A robot's driving camera needs an IP65 housing that tilts from 12 degrees down to 60 up; 60 a year.

Origin: tilt axis, mid-width; x forward, y left, z up. The yoke's cheeks are at y ±55 and its floor at z -54.

Inside: a camera, 100 × 48 × 54, centred at x 68, y -17, on M4 screws at x 38 and 98 from below; its window, 40 × 2, at z 8. A gear motor, 118 × 40 × 33, lies against the left wall: 13 mm boss on the axis, 8 mm shaft out to the left cheek through an 8 × 14 × 4 lip seal in the wall, M4 screws at x 35 and -13, z ±15.

Outside: M6 pivot screw, right, on the axis. Left: M6 stop screws at 53.9/-13.1 and -29.3/10.8 (x/z; 110 and 275 N), M8 sensor at -29/-12. Both sides: M5 strap screws at 0/37 and 93/17. Back: four M12 fittings at y ±30, z 6 and 32. The lid's M4 screws form a 174 × 94 rectangle centred at x 47.

Nearly every face carries a thread or a sealed hole in a fixed place. A folded box would need bosses and welds at each of them. I mill the case from one block of 6061.

It is 184 × 104 × 70 mm. The width leaves 3 mm to each cheek. Tilted up 60 degrees, the lower rear corner swings to 51.5 mm under the axis, 2.5 mm off the yoke's floor.

The walls are 6 mm thick for the threads and the floor is 4. Inside, 92 mm of width takes motor and camera side by side with 6 mm between them.

The cavity's corners have a 16 mm radius. That leaves metal for the lid's M4 threads, and the cord groove, 2.5 wide and 1.5 deep, passes inside them, so these screws need no seals.

The motor's and camera's screws pierce the box, so each countersink has a seat for an O-ring; thread locker seals the threads in the walls. The 14 mm bore round the motor's boss also holds the shaft's lip seal.

CAD program (build123d, mm):

```python
"""Camera case, drawn in the robot's coordinates: the brief's origin, on the tilt axis, lies at x 97, y 0, z 740."""

import math
from build123d import *

PITCH = {3: 0.5, 4: 0.7, 5: 0.8, 6: 1, 8: 1.25, 10: 1.5, 12: 1.75, 16: 2}  # ISO 261 coarse threads
CLEAR = {3: 3.4, 4: 4.5, 5: 5.5, 6: 6.6, 8: 9, 10: 11, 12: 13}  # clearance holes
THROUGH = 1500
TILT_AT = (97, 740)
TILT_RANGE = (-12, 60)
SENSOR = (8, 30)
WORM_BOSS_HOLE = 14
WORM_HOLES = ((-35, -15), (-35, 15), (13, -15), (13, 15))
YOKE = (78, 210)
YOKE_RAIL_Z = 711
CASE, CASE_OUT, CASE_Z, CASE_WALL, CASE_FLOOR, CASE_CORNER = (52, 236), 52, (715, 785), 6, 4, 16
CASE_GROOVE = (2.5, 1.5)
CASE_SCREW_INSET = 5
TILT_STOP, TILT_STOP_ARMS, TILT_SENSOR_AT = 6, (50, 20), (68, 728)  # two screw heads meet the drive cheek, so far ahead of and below the axis; the sensor sees it from 30 degrees on
STRAP_XS = (TILT_AT[0], 190)
STRAP_SCREW_ZS = (777, 757)
CASE_GLANDS = [(s * 30, z) for z in (746, 772) for s in (1, -1)]
SCREW_RING_SEAT = (6.1, 2.9)
BLOCK_AT = (165, -17, 748)
WINDOW = (34, 40, 2)
DOWN = (Align.CENTER, Align.CENTER, Align.MAX)


def along(point, length, angle):
    return (point[0] + length * math.cos(math.radians(angle)), point[1] + length * math.sin(math.radians(angle)))


def heading(a, b):
    return math.degrees(math.atan2(b[1] - a[1], b[0] - a[0]))


def corners_of(length, width, middle=(0, 0)):
    return [(middle[0] + i * length / 2, middle[1] + j * width / 2) for i in (-1, 1) for j in (-1, 1)]


def at(point, z=(0, 0, 1), x=None):
    return Location(Plane(point, x or ((0, 1, 0) if abs(z[0]) > 0.9 else (1, 0, 0)), z))


def nearest(sketch, point):
    return sketch.vertices().sort_by_distance((*point[:2], 0))[0]


def outline(*corners, plane=Plane.XY):
    """A polygon; a third number rounds that corner."""
    with BuildSketch(plane) as shape:
        Polygon(*[c[:2] for c in corners], align=None)
        for corner in corners:
            if len(corner) > 2:
                fillet(nearest(shape, corner), corner[2])
    return shape.sketch


def oblong(x0, x1, y0, y1, radius=None, plane=Plane.XY):
    return outline(*[(x, y, radius) if radius else (x, y) for x, y in ((x0, y0), (x1, y0), (x1, y1), (x0, y1))], plane=plane)


def turned(*corners):
    """Half section about Z from (diameter, z) corners; a third number chamfers that corner."""
    with BuildSketch(Plane.XZ) as shape:
        Polygon(*[(c[0] / 2, c[1]) for c in corners], align=None)
        for corner in corners:
            if len(corner) > 2 and corner[2]:
                chamfer(nearest(shape, (corner[0] / 2, corner[1])), corner[2])
    return shape.sketch


def core_drill(size):
    return {8: 6.8, 12: 10.2}.get(size, size - PITCH[size])


def tapped(size, depth):
    """A blind tapped hole toward -z, drilled three pitches deeper."""
    core, floor = core_drill(size), depth + 3 * PITCH[size]
    with BuildPart() as hole:
        revolve(turned((0, 0), (size, 0), (size, -depth), (core, -depth), (core, -floor), (0, -floor - 0.3 * core)), Axis.Z)
    return hole.part


def pierce(diameter, points, plane=Plane.XY):
    """Through holes square to the plane, in the part being built."""
    with Locations(*[plane.location * Pos(*point) for point in points]):
        Hole(diameter / 2, THROUGH)


def drill(diameter, depth, *places):
    """Holes of a given depth along -z of each place, in the part being built."""
    with Locations(*places):
        Cylinder(diameter / 2, depth, align=DOWN, mode=Mode.SUBTRACT)


def tap(size, depth, *places):
    hole = tapped(size, depth)
    with Locations(*places):
        add(hole, mode=Mode.SUBTRACT)


CASE_SCREWS = corners_of(CASE[1] - CASE[0] - 2 * CASE_SCREW_INSET, 2 * (CASE_OUT - CASE_SCREW_INSET), (sum(CASE) / 2, 0))
TILT_MOTOR_SCREWS = [(TILT_AT[0] - x, TILT_AT[1] + z) for x, z in WORM_HOLES]
BLOCK_SCREWS = [(BLOCK_AT[0] + s * 30, BLOCK_AT[1]) for s in (-1, 1)]
SUNK_HEAD, CASE_THREAD, WINDOW_SEAT = 9, 10, WINDOW[1] + 0.4  # the countersink suits ISO 10642 M4
CAP_HEAD = {3: (5.5, 2.5), 4: (7, 3), 5: (8.5, 4), 6: (10, 5), 8: (13, 6), 10: (16, 8), 12: (18, 10)}  # ISO 4762: head, key


def tilt_stops():
    """Where the two screws stand in the level case, so that their heads meet the cheek's rail and its rear edge at the ends of the tilt."""
    head = CAP_HEAD[TILT_STOP][0] / 2
    ends = ((TILT_AT[0] + TILT_STOP_ARMS[0], YOKE_RAIL_Z + head), (YOKE[0] - head, TILT_AT[1] - TILT_STOP_ARMS[1]))
    return [along(TILT_AT, math.dist(TILT_AT, end), heading(TILT_AT, end) - tilt) for end, tilt in zip(ends, TILT_RANGE)]


def case_outline():
    return oblong(*CASE, -CASE_OUT, CASE_OUT, 3, Plane.XY.offset(CASE_Z[0]))


def case_room():
    return oblong(CASE[0] + CASE_WALL, CASE[1] - CASE_WALL, CASE_WALL - CASE_OUT, CASE_OUT - CASE_WALL, CASE_CORNER, Plane.XY.offset(CASE_Z[0] + CASE_FLOOR))


def cord_line(grow=0):
    """The middle of the wall's top face, or a line so far outside it."""
    inset = CASE_WALL / 2 - grow
    return oblong(CASE[0] + inset, CASE[1] - inset, inset - CASE_OUT, CASE_OUT - inset, CASE_CORNER + CASE_WALL - inset, Plane.XY.offset(CASE_Z[1]))


with BuildPart() as case:
    extrude(case_outline(), CASE_Z[1] - CASE_Z[0])
    extrude(case_room(), CASE_Z[1] - CASE_Z[0], mode=Mode.SUBTRACT)
    extrude(cord_line(CASE_GROOVE[0] / 2) - cord_line(-CASE_GROOVE[0] / 2), CASE_GROOVE[1], dir=(0, 0, -1), mode=Mode.SUBTRACT)
    tap(4, CASE_THREAD, *[Pos(x, y, CASE_Z[1]) for x, y in CASE_SCREWS])
    drill(12, CASE_WALL + 3, *[at((CASE[0], y, z), (-1, 0, 0)) for y, z in CASE_GLANDS])
    drill(WINDOW[0], CASE_WALL + 1, at((CASE[1], *BLOCK_AT[1:]), (1, 0, 0)))
    drill(WINDOW_SEAT, WINDOW[2], at((CASE[1], *BLOCK_AT[1:]), (1, 0, 0)))
    drill(WORM_BOSS_HOLE, CASE_WALL, at((TILT_AT[0], CASE_OUT, TILT_AT[1]), (0, 1, 0)))
    drill(6, CASE_WALL, at((TILT_AT[0], -CASE_OUT, TILT_AT[1]), (0, -1, 0)))
    for diameter, points in ((TILT_STOP, tilt_stops()), (SENSOR[0], [TILT_SENSOR_AT])):
        drill(diameter, 2 * CASE_WALL, *[at((x, CASE_OUT, z), (0, 1, 0)) for x, z in points])
    pierce(5, list(zip(STRAP_XS, STRAP_SCREW_ZS)), Plane.XZ)
    sunk = [at((x, CASE_OUT, z), (0, 1, 0)) for x, z in TILT_MOTOR_SCREWS] + [at((x, y, CASE_Z[0]), (0, 0, -1)) for x, y in BLOCK_SCREWS]
    drill(CLEAR[4], CASE_WALL, *sunk)
    drill(*SCREW_RING_SEAT, *sunk)
    with Locations(*sunk):
        Cone(0, SUNK_HEAD / 2, SUNK_HEAD / 2, align=DOWN, mode=Mode.SUBTRACT)

result = case.part
```
